A car's plastic side panel grows and shrinks up to 2 mm lengthwise against its steel frame where this part holds it, near the rear wheel arch. The part must hold the panel in and out, and up and down, yet let it slide.

On the frame side there is a level steel tab 25 mm wide with an M6 nut; the tab ends 18 mm outboard of the nut. On the panel side there is a flat pad, 48 mm long and 40 mm high. From the nut's mouth on the tab's top, the pad's centre lies about 122 mm outboard, 19 mm forward and 16 mm lower. Its outward direction points 9° forward of square to the car and rises by 32°. About 3 mm of elastic adhesive goes between pad and part. With shocks, the panel loads it by some 20 N downward. Road damp reaches it. Two go on each car, 120 a year.

A slot does the sliding. It is 22 mm long and 12.5 mm wide, square to the strip and so 9° off the car's length, and two stacked M6 washers 12 mm across stand in it. Together they are 3.2 mm high against a 3 mm plate, so the screw can be fully tight while the part still moves 5 mm each way. That covers the panel's 2 mm and leaves the rest for fitting. The 9° turn 2 mm of travel into 0.3 mm in or out, which the slot's play of 0.25 mm on each side and the elastic adhesive take up.

An M6 washer may be as thin as 1.4 mm, and a pair of 2.8 mm would clamp the plate. So measure each pair, and use only those 0.1 to 0.3 mm higher than the plate. On top of the pair, under the screw's head, goes a large M6 washer, 18 mm across. It bridges the slot's width and keeps the part down; the head alone, 10 mm across, would pass through. The room under this washer lets the part tip over the tab's end, 27 mm from the washer's far edge: 0.3 mm there lowers the pad by 0.3 x 103 / 27, or 1.1 mm, so no pair may be higher.

From the slot a 40 mm wide strip runs 107 mm outboard and folds down to match the pad's slope. The 40 mm leg gives the adhesive a face 32 mm high.

With 20 N at the leg, the strip bends over the tab's end: 20 x 103 = 2,060 N mm on 60 mm³, or 34 N/mm². That suits 3 mm 5052, laser-cut and folded once, which needs no coating.

CAD program (FreeCAD, mm):

```python
"""Wing bracket, drawn upside down: the origin is the nut's mouth on the tab's top, x points outboard to the pad, and z points down in the car."""

import math
import FreeCAD as App
import Part
from FreeCAD import Vector

THIN = 3
PLATE = 5
BRACKETS = {"side": (107, 90, THIN), "pillar": (88, 105, THIN), "wing": (107, 122, THIN), "top": (53, 76, THIN),  # reach, slope of the pad, thickness
            "skirt": (59, 95, PLATE), "tail": (71, 88.5, PLATE), "slope": (107, 58, PLATE)}
FLOATING, FLOAT_SLOT = ("pillar", "wing", "top"), (22, 12.5)  # these brackets slide 5 each way along the panel, whose ends move 1.9 in 40 K
BRACKET_W, BRACKET_LEG, BRACKET_SLOT, BRACKET_HEEL = 40, 40, (30, 10), 24


def strip(points, thickness, radius, width):
    """Sheet that is bent along a middle line of (x, z) points, with that inside radius."""
    start, corner, end = points  # the first leg runs along x, the second turns up
    turn = math.degrees(math.atan2(end[1] - corner[1], end[0] - corner[0]))
    middle = radius + thickness / 2
    centre = (corner[0] - middle * math.tan(math.radians(turn / 2)), corner[1] + middle)

    def side(r):
        outline = [polar(r - middle, -90, start),
                   polar(r, -90, centre), polar(r, turn / 2 - 90, centre), polar(r, turn - 90, centre),
                   polar(r - middle, turn - 90, end)]
        return [Vector(x, -width / 2, z) for x, z in outline]

    a, b = side(radius), side(radius + thickness)
    edges = [Part.LineSegment(a[0], a[1]), Part.Arc(a[1], a[2], a[3]), Part.LineSegment(a[3], a[4]),
             Part.LineSegment(a[4], b[4]),
             Part.LineSegment(b[4], b[3]), Part.Arc(b[3], b[2], b[1]), Part.LineSegment(b[1], b[0]),
             Part.LineSegment(b[0], a[0])]
    profile = Part.Face(Part.Wire([e.toShape() for e in edges]))
    return profile.extrude(Vector(0, width, 0))


def polar(length, angle, start=(0, 0)):
    return start[0] + length * math.cos(math.radians(angle)), start[1] + length * math.sin(math.radians(angle))


def bracket_line(kind):
    reach, slope, thickness = BRACKETS[kind]
    corner = (reach, -thickness / 2)
    return [(-BRACKET_HEEL, -thickness / 2), corner, polar(BRACKET_LEG, 180 - slope, corner)], thickness, thickness + 1


def slot(length, width):
    """Face of a slot along x, centred on the origin, with that overall length."""
    r = width / 2
    h = length / 2 - r
    edges = [Part.LineSegment(Vector(-h, -r, 0), Vector(h, -r, 0)),
             Part.Arc(Vector(h, -r, 0), Vector(h + r, 0, 0), Vector(h, r, 0)),
             Part.LineSegment(Vector(h, r, 0), Vector(-h, r, 0)),
             Part.Arc(Vector(-h, r, 0), Vector(-h - r, 0, 0), Vector(-h, -r, 0))]
    return Part.Face(Part.Wire([e.toShape() for e in edges]))


kind = "wing"

part = strip(*bracket_line(kind), BRACKET_W)
if kind in FLOATING:
    hole = slot(*FLOAT_SLOT).rotated(Vector(0, 0, 0), Vector(0, 0, 1), 90)
else:
    hole = slot(*BRACKET_SLOT)
part = part.cut(hole.extrude(Vector(0, 0, -PLATE)))

result = part
Part.show(result)
```
